A robot's pedestal is a steel box that needs a top to carry the robot's four seats. Positions are from the middle of this part.

- Below: box walls, 756 × 690 outside and 12 thick, joined all round.
- Above: four steel seats, each 265 × 210, centred at (±267.5, ±250).
- Eight M24 screws pass down through the seats and end inside the box, at (±317.3, ±243.5) and (±243.5, ±317.3). Their threads are in the seats.
- An emergency stop tilts the robot with an estimated 37 kN m, about 23 kN at the worst screw.
- The edges are within reach of hands, and the pedestal stands among weld spatter and oil.
- 1,500 a year.

Everything here is flat and gets welded, so this is a laser-cut S235 plate. It measures 885 × 720 × 20: that leaves 42 mm beyond the seats at the ends and 5 mm along the sides for their weld. The seats stand over the corners of the box, so the screw loads pass close to the walls and the plate bends little.

The screw holes are 28 mm. The outer ones end 1.7 mm from the wall's inner face, so a much larger hole would run over the wall. A 440 mm opening in the middle takes out 24 kg and lets a hand into the box; the seats' inner corners overhang it by about 20 mm.

Four 6.8 mm holes on a radius of 260 screw the plate to the machine table, so that all its edges can be broken without moving a clamp. They are drilled, since a laser cuts so small a hole poorly through 20 mm. It is painted with the finished pedestal.

The part in CadQuery (millimetres):

```python
"""Top plate."""

import cadquery as cq

TOP_PLATE = (885, 720, 20)
PLATE_CORNER = 6
PEDESTAL_WINDOW = 440
PLATE_TOOLING = (260, 4)  # radius and count of the tooling holes
FOOT_BOLTS = [(317.3, 243.5), (243.5, 317.3)]

QUARTERS = [(1, 1), (-1, 1), (-1, -1), (1, -1)]


def quartered(points):
    return [(a * x, b * y) for a, b in QUARTERS for x, y in points]


TOOLING = 6.8  # holes by which the part is screwed to the machine's table

blank = (
    cq.Workplane("XY")
    .box(*TOP_PLATE, centered=(True, True, False))
    .edges("|Z")
    .fillet(PLATE_CORNER)
    .faces(">Z")
    .workplane()
    .hole(PEDESTAL_WINDOW)
    .pushPoints(quartered(FOOT_BOLTS))
    .hole(28)
)

radius, count = PLATE_TOOLING
result = blank.polarArray(radius, 0, 360, count).hole(TOOLING)
```
